- Job: the push button on a toy robot's chest, which passes a child's finger to a small switch behind it.
- Datum: the inner end of the round guide in the chest wall, on the guide's axis.
- Guide: 17.5 mm bore at the datum, narrowing slightly to 17.3 at the chest's skin, about 7 mm in front. The guide's end face is 19.8 mm across.
- Switch: a 3.5 mm plunger on the axis, its tip 1.6 mm behind the datum. It moves 0.3 mm at 1.0 N and springs back.
- Two posts stand 14 mm either side of the axis behind the datum, each 4.3 mm thick.
- The button must not fall out forward, and must never hold the switch pressed.
- 100,000 a year; indoor use, by small hands.

A finger should find it without looking, so the cap stands about 4 mm out of the chest, with a shallow dome and a 1.5 mm rounded edge. It is moulded in ABS as a hollow cup with walls of about 1.5 mm, because a solid plug this size would sink on its face.

The 17 mm body leaves about 0.25 mm a side in the guide. A 20 mm flange behind the guide keeps the button in and clears the two posts. The flange is 1.3 mm thick, and the plunger waits 1.6 mm behind the guide, which leaves 0.3 mm of free play. Tolerances can use that up before the switch is held down.

A thin post runs from the cap down the middle to the level of the flange's back and meets the plunger. Pressing off centre tilts the cap a little, but the load still arrives on the axis.

CAD program (build123d, mm):

```python
"""Chest button. z = 0 is the face of its flange, which lies on the guide."""

import math
from build123d import *

PIN_DRAFT = 0.6  # bosses, wells and ribs
BUTTON_D = 17.0
BUTTON_Y = -47.6
BUTTON_DOME = 2.2
BUTTON_SEAT, BUTTON_FLANGE_D, BUTTON_FLANGE_T = -36.5, 20.0, 1.3


def tan(angle):
    return math.tan(math.radians(angle))


def rod(a, b, d, draft=0.0):
    """A round boss or core pin, d across at a, that grows toward b by its draft."""
    a, b = Vector(a), Vector(b)
    plane, length = Plane(a, z_dir=b - a), (b - a).length
    return Solid.make_cone(d / 2, d / 2 + length * tan(draft), length, plane) if draft else Solid.make_cylinder(d / 2, length, plane)


r, top = BUTTON_D / 2, BUTTON_SEAT - BUTTON_Y
with BuildPart() as button:
    with BuildSketch(Plane.XZ) as profile:
        with BuildLine():
            crown = TangentArc((0, top), (r - 0.1, top - BUTTON_DOME), tangent=(1, 0))
            under = TangentArc((0, top - 1.6), (r - 1.6, top - BUTTON_DOME - 0.9), tangent=(1, 0))
            Polyline(crown @ 1, (r, 0), (BUTTON_FLANGE_D / 2, 0), (BUTTON_FLANGE_D / 2, -BUTTON_FLANGE_T), (r - 1.45, -BUTTON_FLANGE_T), under @ 1)
            Line(crown @ 0, under @ 0)
        make_face()
        fillet(profile.vertices().sort_by_distance(crown @ 1)[0], 1.5)
    revolve(axis=Axis.Z)
    add(rod((0, 0, -BUTTON_FLANGE_T), (0, 0, top - 1), 2.2, PIN_DRAFT))  # bears on the switch

result = button.part
```
